Hull of a tethered pipe crawler; it carries every other assembly and keeps water out. Datum: mid-plane, centre of the front axle.
- Three axles a side, at 0, 160 and 320 mm back. Inner bearings Ø32 × 9 start 23.5 mm from the mid-plane on the end axles and 33.5 mm on the middle ones.
- Nine spur gears a side, Ø42.5, 40 mm apart, 45 to 55 mm from the mid-plane. Flat covers close them at ±57 mm.
- Two gearmotors Ø42 × 86, lengthwise, 4 mm either side of the mid-plane at axle height. Their faces are 46 mm ahead of and behind the middle axle.
- Lid joint 47 mm above the axles.
- Rear wall: tow fitting on two M6 at ±50 mm, 37 mm up; M16 tether socket at axle height.
- Loads: 25 kg vehicle, 1,000 N tow pull, 0.5 bar gas inside, 5 m of water outside.
- 300 a year, at low tooling cost.

Cutting this hull from solid turns about two thirds of a 9 kg block into chips, and 300 a year does not carry a die. I sand-cast it in A356 with cores for the gear cases and nose, then mill every seat and joint. It is impregnated and leak-tested after milling, because porous walls would lose the gas.

The motors set the section. Their undersides are 21 mm below the axles, so the well's floor is milled at 22.5 mm, with 4.5 mm of metal beneath. Ledges 27 mm up carry saddles, trays and the control board. The well narrows to 40.4 mm between the rear bearings, whose seats reach further inward.

The gear cases are one long slot a side, 22 mm in radius, which clears the gears by 0.75 mm. A sand core cannot hold that gap, so the cases' walls and floors are cast with stock on them and milled too. The cover screws' holes end 4.3 mm short of the bay. The lid's O-ring groove runs inside its screws, so they need no seals.

CAD program (build123d, mm):

```python
"""Body. The hull: a cored casting, vacuum-impregnated and leak-tested after milling."""

import math
from functools import cache
from build123d import *

RIGHT = (1, 0, 0)
LEFT = (-1, 0, 0)
BACK = (0, 1, 0)
AHEAD = (0, -1, 0)
UP = (0, 0, 1)
PITCH = {2: 0.4, 2.5: 0.45, 3: 0.5, 4: 0.7, 5: 0.8, 6: 1, 8: 1.25, 12: 1.5, 16: 1.5}
GROOVE = {1: (1.5, 0.78), 1.5: (2, 1.15), 2: (2.6, 1.6)}  # O-ring cord: width and depth of its groove
WHEELBASE = 320
MIDDLE = WHEELBASE / 2
AXLES = (0, MIDDLE, WHEELBASE)
SIDE, NOSE, TAIL, DECK, KEEL, CHIN = 57, -29, 349, 47, -31, -18
BELLY, FLOOR, LEDGE = -27, -22.5, 27
BAY_X, BAY_FRONT, BAY_REAR = 42.5, 25, 338  # 4.3 of wall stands behind the side covers' screw holes
CHIN_X, CHIN_STEPS = 37, ((-17, CHIN), (16, -22))  # where each step ends, and its roof, which drops under the front bearings
NOSE_CORE, NOSE_CORE_Y, NOSE_CORE_TOP, CAST_DRAFT = (30, 22, 7), 3, 9, 2  # a cast hollow between the front bearings, open below
WELL_X, WELL_NECK, NECK_X, WELL_REAR, WELL_CORNER = 31.5, 300, 20.2, 335.5, 10.5
LID_FRONT = 20
LID_SCREWS = [(s * 53, 28 + 74 * k) for s in (-1, 1) for k in range(5)]
LID_SEAL = (96, 318, 9)  # width, length and corner of the lid's O-ring
NOSE_X, NOSE_TOP, CAP_FOOT, PLATE_T = 28, 53, 33, 3
CAP_SCREWS = [(35, -16), (43.5, 7)]
NOSE_COVER_SCREWS = [(s * 17.5, y) for s in (-1, 1) for y in (-17, 7)]
NOSE_PLATE = (50, 48, 4)
NOSE_PLATE_Z = 19
NOSE_SCREWS = [(s * 20.5, NOSE_PLATE_Z + k * 17) for s in (-1, 1) for k in (-1, 1)]
GUARD_SCREWS = [(s * x, z) for s in (-1, 1) for x, z in ((42.5, 25.5), (27, -10))]
BAIL_Z = 37
BAIL_SCREW_X = 50
SOCKET_Z, VALVE_AT, SONDE_AT = 0, (15, 18), (-15, 18)  # tether socket, fill valve and sonde in the rear wall
CASE_FLOOR = 43.5
CASE_R = 22
COVER_SCREWS = [(-20 + 72 * k, s * 27.5) for k in range(6) for s in (-1, 1)]
SPUR_M = 1.25
SPUR_Z = 32
IDLERS = [SPUR_M * SPUR_Z * k for k in (1, 2, 3, 5, 6, 7)]
END_BEARING = 23.5
DRIVE_BEARING = 33.5
MOTOR_FACE = 46
MOUNT_T = 4
LEDGE_SCREW_X = 38
SADDLE_T = 19
FOOT_X = 35.5
CONTROL_Y = 73
CONTROL_HOLES = [(s * LEDGE_SCREW_X, k * 38) for s in (-1, 1) for k in (-1, 1)]
DRIVER_Y = 154
POWER_Y = 316.5


def across(x):
    return Plane.YZ.offset(x)


def facing(y):
    return Plane.XZ.offset(-y)


def level(z):
    return Plane.XY.offset(z)


def spot(point, axis=UP, turn=0):
    """A place at a point, with its z along the axis."""
    ref = BACK if axis == RIGHT else AHEAD if axis == LEFT else RIGHT
    return Location(Plane(point, ref, axis)) * Rot(0, 0, turn)


def turned(*corners):
    """A solid of revolution about z from (radius, z) corners."""
    with BuildPart() as part:
        with BuildSketch(Plane.XZ):
            add(outline(*corners))
        revolve(axis=Axis.Z)
    return part.part


def ring(bore, outside, start, end):
    return turned((bore / 2, start), (outside / 2, start), (outside / 2, end), (bore / 2, end))


@cache
def drilled(d, depth):
    """A blind hole from z = 0 down, ending in the drill's point."""
    return turned((0, 0), (d / 2, 0), (d / 2, -depth), (0, -depth - 0.18 * d))


@cache
def bored(d, depth):
    return ring(0, d, -depth, 0)


@cache
def entered(d, depth, lead=0.6, angle=45):
    """A bore whose mouth is opened by a lead-in, at an angle to its axis."""
    return turned((0, 0), (d / 2 + lead, 0), (d / 2, -lead / math.tan(math.radians(angle))), (d / 2, -depth), (0, -depth))


@cache
def tapped(d, depth, pitch=None):
    """A blind thread: full thread to the depth, and the core hole beyond it."""
    pitch = pitch or PITCH[d]
    core, bottom = round(d - pitch + 0.01, 1) / 2, depth + 2 * pitch
    return turned((0, 0), (d / 2, 0), (d / 2, -depth), (core, -depth), (core, -bottom), (0, -bottom - 0.36 * core))


def holes(tool, axis, points):
    """Sinks the tool into the part that is being built, at each point of a face that looks along the axis."""
    with Locations(*[spot(p, axis) for p in points]):
        add(tool, mode=Mode.SUBTRACT)


def pad(plane, sketch, amount, mode=Mode.ADD):
    extrude(plane * sketch, amount=amount, dir=plane.z_dir, mode=mode)


def pocket(plane, sketch, depth):
    """Cuts the sketch into the part from a plane that looks outward."""
    pad(plane, sketch, -depth, Mode.SUBTRACT)


def rounded(width, height, corner, at=(0, 0)):
    with BuildSketch() as sketch:
        with Locations(at):
            if corner >= min(width, height) / 2:
                Circle(corner) if width == height else SlotOverall(width, height)
            else:
                RectangleRounded(width, height, corner) if corner else Rectangle(width, height)
    return sketch.sketch


def disc(d, at=(0, 0)):
    return rounded(d, d, d / 2, at)


def outline(*corners):
    """A polygon; a corner with a third number is rounded to that radius."""
    with BuildSketch() as sketch:
        Polygon(*[c[:2] for c in corners], align=None)
        for x, y, radius in (c for c in corners if len(c) == 3):
            fillet(sketch.vertices().sort_by_distance((x, y, 0))[0], radius)
    return sketch.sketch


def mirrored(*half):
    """The corners of a figure that is symmetric about its upright, from those on its right."""
    return [*half, *[(-c[0], *c[1:]) for c in half[::-1] if c[0]]]


def grown(sketch, by):
    with BuildSketch() as result:
        add(sketch)
        offset(amount=by)
    return result.sketch


def seal_groove(plane, path, cord):
    width, depth = GROOVE[cord]
    pocket(plane, grown(path, width / 2) - grown(path, -width / 2), depth)


BAY_MID, BAY_L = (BAY_FRONT + BAY_REAR) / 2, BAY_REAR - BAY_FRONT
LID_SEAL_PATH = rounded(*LID_SEAL, (0, BAY_MID))
GEAR_CASE = rounded(WHEELBASE + 2 * CASE_R, 2 * CASE_R, CASE_R, (MIDDLE, 0))
WELL = rounded(2 * WELL_X, WELL_NECK - BAY_FRONT, WELL_CORNER, (0, (BAY_FRONT + WELL_NECK) / 2)) + rounded(2 * NECK_X, WELL_REAR - MIDDLE, WELL_CORNER, (0, (MIDDLE + WELL_REAR) / 2))
SADDLE_Y = MOTOR_FACE - MOUNT_T - SADDLE_T / 2
FOOT_SCREWS, FOOT_DOWELS = [(s * FOOT_X, SADDLE_Y + k * 5.75) for s in (-1, 1) for k in (-1, 1)], [(s * FOOT_X, SADDLE_Y) for s in (-1, 1)]


def nose_core():
    foot = CHIN_STEPS[1][1]
    with BuildPart() as part:
        extrude(level(foot) * rounded(*NOSE_CORE, (0, NOSE_CORE_Y)), amount=NOSE_CORE_TOP - foot, taper=CAST_DRAFT)
        fillet(part.edges().group_by(Axis.Z)[-1], 4)
    return part.part


with BuildPart() as part:
    pad(facing(TAIL), outline(*mirrored((43, BELLY), (43, KEEL), (SIDE, KEEL), (SIDE, DECK))), TAIL - NOSE)
    for s in (-1, 1):
        pocket(level(DECK), outline((s * NOSE_X, NOSE), (s * SIDE, NOSE), (s * SIDE, LID_FRONT), (s * NOSE_X, LID_FRONT, 3.2)), DECK - CAP_FOOT)
    pad(level(DECK), rounded(2 * NOSE_X, LID_FRONT - NOSE, 0, (0, (NOSE + LID_FRONT) / 2)), NOSE_TOP - PLATE_T - DECK)
    for end, roof in CHIN_STEPS:
        pad(level(BELLY), rounded(2 * CHIN_X, 70, 8, (0, end - 35)), roof - BELLY, Mode.SUBTRACT)
    steps = lambda z, x: [e for e in part.edges() if abs(e.center().Z - z) < 0.01 and abs(e.center().X) < x and NOSE + 1 < e.center().Y < TAIL - 1]
    chamfer(steps(KEEL, 44) + steps(BELLY, 38), 1.5)
    add(nose_core(), mode=Mode.SUBTRACT)
    pocket(level(DECK), rounded(2 * BAY_X, BAY_L, 6.5, (0, BAY_MID)), DECK - LEDGE)
    pocket(level(LEDGE), WELL, LEDGE - FLOOR)  # milled all over, so that the motors clear its floor by 1.5
    seal_groove(level(DECK), LID_SEAL_PATH, 1.5)
    for s, way in ((1, RIGHT), (-1, LEFT)):
        pad(across(s * CASE_FLOOR), GEAR_CASE, s * (SIDE - CASE_FLOOR), Mode.SUBTRACT)
        for seat, relief, stations in ((END_BEARING, 1, AXLES[::2]), (DRIVE_BEARING, 4, [MIDDLE])):
            holes(entered(32, CASE_FLOOR - seat), way, [(s * CASE_FLOOR, y, 0) for y in stations])
            holes(bored(27, relief), way, [(s * seat, y, 0) for y in stations])
        holes(drilled(8, 6.5), way, [(s * CASE_FLOOR, y, 0) for y in IDLERS])
        holes(tapped(4, 8.2), way, [(s * SIDE, y, z) for y, z in COVER_SCREWS])
    holes(tapped(4, 9.2), UP, [(x, y, DECK) for x, y in LID_SCREWS])
    holes(tapped(4, 10.2), UP, [(x, MIDDLE + k * y, LEDGE) for x, y in FOOT_SCREWS for k in (-1, 1)])
    holes(drilled(4, 5.5), UP, [(x, MIDDLE + k * y, LEDGE) for x, y in FOOT_DOWELS for k in (-1, 1)])
    holes(tapped(3, 8), UP, [(x, CONTROL_Y + y, LEDGE) for x, y in CONTROL_HOLES] + [(s * LEDGE_SCREW_X, y, LEDGE) for s in (-1, 1) for y in (DRIVER_Y, POWER_Y)])
    holes(tapped(3, 6), UP, [(x, y, NOSE_TOP - PLATE_T) for x, y in NOSE_COVER_SCREWS] + [(s * x, y, CAP_FOOT) for x, y in CAP_SCREWS for s in (-1, 1)])
    # Nose: the desiccant's pocket, which breathes into the bay
    pocket(facing(NOSE), rounded(NOSE_PLATE[0] + 0.6, NOSE_PLATE[1] + 0.6, NOSE_PLATE[2] + 0.3, (0, NOSE_PLATE_Z)), PLATE_T)
    holes(bored(28, 12), AHEAD, [(0, NOSE + PLATE_T, NOSE_PLATE_Z)])
    holes(bored(6, 44), AHEAD, [(0, NOSE + 15, NOSE_PLATE_Z)])
    seal_groove(facing(NOSE + PLATE_T), disc(33, (0, NOSE_PLATE_Z)), 1.5)
    holes(tapped(3, 6), AHEAD, [(x, NOSE + PLATE_T, z) for x, z in NOSE_SCREWS])
    for x, z in GUARD_SCREWS:  # the lower two are short, to stay clear of the front bearings
        holes(tapped(6, 12.6 if z > 0 else 8.6), AHEAD, [(x, NOSE, z)])
    holes(tapped(6, 12.6), BACK, [(s * BAIL_SCREW_X, TAIL, BAIL_Z) for s in (-1, 1)])
    holes(bored(16, 17), BACK, [(0, TAIL, SOCKET_Z)])
    for d, (x, z) in ((8, VALVE_AT), (10, SONDE_AT)):
        holes(bored(d, 24), BACK, [(x, TAIL, z)])

result = part.part
```
